This part carries a drawing robot's pen arm from a motor shaft inside the body to a hand-tightened coupling outside; 200,000 are needed a year. In mm from the shoulder axis and the arm's middle plane, the upright 5 shaft ends at z 4 with flats 3 apart over its last 6, the greased bearings are a 12.15 bore at z −4.2 to −2.8 and a 7.65 bore at z 16 to 19, a cover lies at z 4.1, and the body's opening leaves 6.5 of height. A spring of 0.7 to 1.3 N, hooked on at z 2, must turn the arm back with 6 to 11 N·mm, and the front flank, 5.5 from the centre line, meets a homing stop. Outside, at x 49.2, it receives a wedge 10.4 × 5.2 and 4.3 long, tapered 8° a side, with a 2 wide key up to z 4, drawn in by an M16 × 1.5 collar; the pen may be pushed up with 0.5 N, 180 from the axis.

The push gives 0.5 × 180 = 90 N·mm at the shoulder. The motor's shaft should not carry that, so the hub runs in both bearings, with journals of 12 and 7.5 mm. Their middles are 21 mm apart, and each takes about 4 N.

The bar is 11 mm wide, as the stop asks, and 5 mm thick, which leaves 1.5 mm in the opening. It is solid for the first 22 mm, where it bends most. Beyond that, two grooves underneath even out the wall. The grooved section has about 24 mm³, so the stress stays below 4 MPa, low for ABS.

A tail puts the spring's peg 11.5 mm behind the axis, which gives the torque asked. The shaft's seat has a funnel and four crush ribs, so it grips without play.

The mould parts on the bar's middle plane. This also splits the M16 thread, so no core has to be unscrewed. One slide forms the tapered socket with its key slot.

The model, in build123d:

```python
"""Inner arm."""

from math import radians, tan
from build123d import *

DRAFT = 0.6
ARM_Z = 54
ARM_W = 11
INNER_T = 5
GROOVE_W, GROOVE_RIB, GROOVE_ROOF = 2.3, 1.8, 3.3  # two grooves under each bar, with a rib between them
INNER_ROOT = 22  # an inner arm is solid so far out, where it is bent most
STUB_BACK = 13.1
THREAD_D = 16
THREAD_BORE = 14.4
STUB_AT = 43.7
THREAD_END = 48.6
JOINT_AT = 49.2
TONGUE_W, TONGUE_T, TONGUE_L, TONGUE_TAPER = 10.4, 5.2, 4.3, 8  # a wedge, which the collar draws home on its flanks
KEY_W, KEY_TOP = 2, 4  # a rib on the wedge, so that the arm set cannot go on upside down
HUB_D, HUB_JOURNAL, HUB_PLAY = 12, 7.5, 0.3
TAIL, TAIL_W, HOOK_PEG = 11.5, 4.4, 2.2  # the lever behind each hub that its spring pulls on
PLATE = 1.8
DECK_Z = 48
COVER_Z = 58.1
BEARING_TOP = 73
SHAFT_D, SHAFT_L, FLATS, FLATS_L = 5, 10, 3, 6
SHAFT_PRESS, FLATS_PRESS = 0.02, 0.04  # of a hub, on the round and across the flats
CRUSH, CRUSH_W, CRUSH_AT = 0.22, 0.8, 1.2  # four crush ribs, which still bite on flats 0.1 under size
SHAFT_LEAD = 0.3  # chamfer of the shaft's tip and of a seat's mouth
SHAFT_ROOM = 0.5  # a hub's seat runs on so far past the shaft's tip
BASE = (Align.CENTER, Align.CENTER, Align.MIN)
CUT = Mode.SUBTRACT
SIDES = (1, -1)  # left, right


def lean(height, draft=DRAFT):
    return abs(height) * tan(radians(draft))


def posts(spots, d, start, end, draft=DRAFT, plane=Plane.XY, mode=Mode.ADD):
    """Round posts or holes square to a plane, d across at start; they narrow toward end by the draft."""
    with Locations(*[plane.location * Location((x, y, start), (0 if end > start else 180, 0, 0)) for x, y in spots]):
        if draft:
            Cone(d / 2, d / 2 - lean(end - start, draft), abs(end - start), align=BASE, mode=mode)
        else:
            Cylinder(d / 2, abs(end - start), align=BASE, mode=mode)


def rib(xs, ys, start, end, draft=DRAFT, plane=Plane.XY, mode=Mode.ADD):
    """A rectangular rib or pocket, xs by ys at start; it narrows toward end by the draft."""
    long, wide, less, way = abs(xs[1] - xs[0]), abs(ys[1] - ys[0]), lean(end - start, draft), 1 if end > start else -1
    with Locations(plane.location * Location((sum(xs) / 2, sum(ys) / 2, (start + end) / 2), (90 * way, 0, 0))):
        Wedge(long, abs(end - start), wide, less, less, long - less, wide - less, mode=mode)


def turned(points, place=Location(), mode=Mode.ADD):
    """A profile of (radius, height) corners, turned about the z axis of a place."""
    with BuildPart() as solid:
        with BuildSketch(Plane.YZ):
            Polygon(*points, align=None)
        revolve(axis=Axis.Z)
    add(solid.part.moved(place), mode=mode)


def shaft_seat(start, end):
    """The hole that grips a motor shaft: a funnel turns the flats into line and leads them on between the crush ribs."""
    r, flat, mouth = (SHAFT_D - SHAFT_PRESS) / 2, (FLATS - CRUSH) / 2, SHAFT_D / 2 + SHAFT_LEAD
    with BuildPart() as funnel:
        with BuildSketch(Plane.YZ):
            Polygon((0, start), (mouth, start), (flat, start + mouth - flat), (flat, end), (0, end), align=None)
            mirror(about=Plane.YZ)
        extrude(amount=SHAFT_D, both=True)
        turned([(0, start), (mouth, start), (r, start + 2 * SHAFT_LEAD), (r, end), (0, end)], mode=Mode.INTERSECT)
    add(funnel.part, mode=CUT)
    with BuildSketch(Plane.XY.offset(start)) as between_ribs:
        Circle(r)
        Rectangle(SHAFT_D, FLATS - FLATS_PRESS, mode=Mode.INTERSECT)
        with GridLocations(2 * CRUSH_AT, 0, 2, 1):
            Rectangle(CRUSH_W, SHAFT_D, mode=CUT)
    extrude(between_ribs.sketch, amount=end - start, mode=CUT)


def bar(path, thickness):
    """An arm's bar: flat above and below, with round flanks."""
    with BuildSketch(Plane(path @ 0, x_dir=Vector(0, 0, 1).cross(path % 0), z_dir=path % 0)) as section:
        SlotOverall(ARM_W, thickness)
    sweep(section.sketch, path)


def grooves(path, thickness):
    """The two drafted grooves in a bar's underside."""
    low, high = -thickness / 2 - 0.2, thickness / 2 - GROOVE_ROOF
    near, far, less = GROOVE_RIB / 2, GROOVE_RIB / 2 + GROOVE_W, lean(high - low, 3)
    for side in SIDES:
        with BuildSketch(Plane(path @ 0, x_dir=Vector(0, 0, 1).cross(path % 0), z_dir=path % 0)) as section:
            Polygon(*[(side * y, z) for y, z in ((near, low), (far, low), (far - less, high), (near + less, high))][::side], align=None)
        sweep(section.sketch, path, mode=CUT)


ALONG_X = Plane.YZ.location


def wedge(start, end, mode=Mode.ADD):
    """The coupling's square-edged wedge, from its thick end at start to its thin end."""
    more = lean(start - JOINT_AT, TONGUE_TAPER)
    rib((-TONGUE_W / 2 - more, TONGUE_W / 2 + more), (-TONGUE_T / 2 - more, TONGUE_T / 2 + more), start, end, TONGUE_TAPER, Plane.YZ, mode)


foot, shoulder, top = DECK_Z + PLATE - ARM_Z, COVER_Z - HUB_PLAY - ARM_Z, BEARING_TOP - ARM_Z
flats, tip, r = DECK_Z + SHAFT_L - FLATS_L - ARM_Z, DECK_Z + SHAFT_L + SHAFT_ROOM - ARM_Z, HUB_D / 2
journal, thread, nose, socket_floor = HUB_JOURNAL / 2, THREAD_D / 2, THREAD_BORE / 2 - 0.2, JOINT_AT - TONGUE_L - 0.4
with BuildPart() as arm:
    bar(Edge.make_line((0, 0), (STUB_AT, 0)), INNER_T)
    grooves(Edge.make_line((INNER_ROOT, 0), (STUB_AT, 0)), INNER_T)
    rib((-TAIL - TAIL_W / 2, 0), (-TAIL_W / 2, TAIL_W / 2), 0, -INNER_T / 2)
    posts([(-TAIL, 0)], HOOK_PEG, 0, shoulder)
    turned([(0, foot), (r - 0.3, foot), (r, foot + 0.3), (r + 0.04, 0), (r - 0.05, shoulder),
            (journal + lean(top - shoulder), shoulder), (journal, top - 0.4), (journal - 0.4, top), (0, top)])
    shaft_seat(flats, tip)
    posts([(0, 0)], SHAFT_D + 2 * SHAFT_LEAD, flats, foot, -10, mode=CUT)
    posts([(0, 0)], SHAFT_D - 0.6, tip, top, -DRAFT, mode=CUT)
    turned([(0, STUB_AT - 0.6), (STUB_BACK / 2, STUB_AT - 0.4), (STUB_BACK / 2, STUB_AT - 0.05), (thread, STUB_AT), (thread, THREAD_END - 0.5), (nose, THREAD_END),
            (nose - 0.3, JOINT_AT), (0, JOINT_AT)], ALONG_X)  # threaded stub
    wedge(JOINT_AT, socket_floor, CUT)
    rib((-KEY_W / 2 - 0.3, KEY_W / 2 + 0.3), (0, KEY_TOP + 0.4), JOINT_AT, socket_floor, 1, Plane.YZ, CUT)

result = arm.part
```
